Each throwing wheel of a ball launcher runs straight on a small motor's shaft. This adapter joins the two; 6,000 a year.

z = 0 is the wheel's middle plane, with the motor on the plus side.
- The motor's shaft is 3.175 across and plain, and ends at z = 1 with a chamfer of 0.2. The motor's boss, 13 across, reaches down to z = 9.5 and doesn't turn.
- The wheel's hub has a hexagonal socket, 10.2 across flats, from z = 0 to −6, then a web to −8.5 with a 5.1 hole.
- Beyond the web lie a disc 2 thick, a washer 1 thick and an M5 lock nut, 6.2 to 6.8 high. A fixed guard covers them; over the stud its inner face lies at z = −21.2.
- Speed is 9,000 rpm, torque 19 mN m.
- The wheel must come off without loosening the adapter, and return to the same plane.

At 9,000 rpm the adapter must run true, and its height must not depend on the fitter. The bore is 3.19 for the 3.175 shaft, and 7.9 deep. It ends at z = 1.1 in a step, down to 3 across, that seats on the chamfer of the shaft's end, which fixes the wheel's plane.

The body is hexagon bar, 10 across flats. The hexagon drives the hub through its socket, so the nut only clamps. The flats also leave 3.4 mm of metal beside the bore, enough for an M3 set screw at z = 5.

The hexagon runs from z = 9, clear of the motor's boss by 0.5, to −6, where its shoulder carries the hub's web. From there an M5 stud reaches −19.5. Web, disc, washer and nut end at −17.7 with the lowest nut, but at −18.3 with the tallest. A stud to −18 could thus end 0.3 short of the nut's end, and its full thread 0.8 short, so the locking ring might not grip fully. At −19.5 the stud ends 1.2 beyond the tallest nut, its full thread 0.7 beyond, and it stays 1.7 clear of the guard.

Brass saws, turns and taps fast, and needs no plating.

The model, in CadQuery:

```python
"""Arbor."""

import math
import cadquery as cq

HUB_WEB = (-8.5, -6)
ARBOR_AF, ARBOR_Z, ARBOR_STUD, ARBOR_SCREW_Z, ARBOR_BORE, ARBOR_BORE_L = 10, 9, -19.5, 5, 3.19, 7.9  # the bore's step seats on the shaft's end; the stud passes the tallest lock nut


def make_arbor():
    web = HUB_WEB[1]
    arbor = (
        cq.Workplane("XY", origin=(0, 0, web))
        .polygon(6, ARBOR_AF / math.cos(math.pi / 6))
        .extrude(ARBOR_Z - web)
        .faces("<Z")
        .workplane()
        .circle(2.5)
        .extrude(web - ARBOR_STUD)
        .faces("<Z")
        .chamfer(0.5)
    )
    end = ARBOR_Z - ARBOR_BORE_L
    bore = (
        cq.Workplane("XZ")
        .polyline([(0, ARBOR_Z), (ARBOR_BORE / 2, ARBOR_Z), (ARBOR_BORE / 2, end), (1.5, end), (1.5, end - 0.6), (0, end - 1.5)])
        .close()
        .revolve(360, (0, 0), (0, 1))
    )
    screw = cq.Workplane("XZ", origin=(0, 0, ARBOR_SCREW_Z)).circle(3 / 2).extrude(-ARBOR_AF)
    return arbor.cut(bore).cut(screw)


result = make_arbor()
```
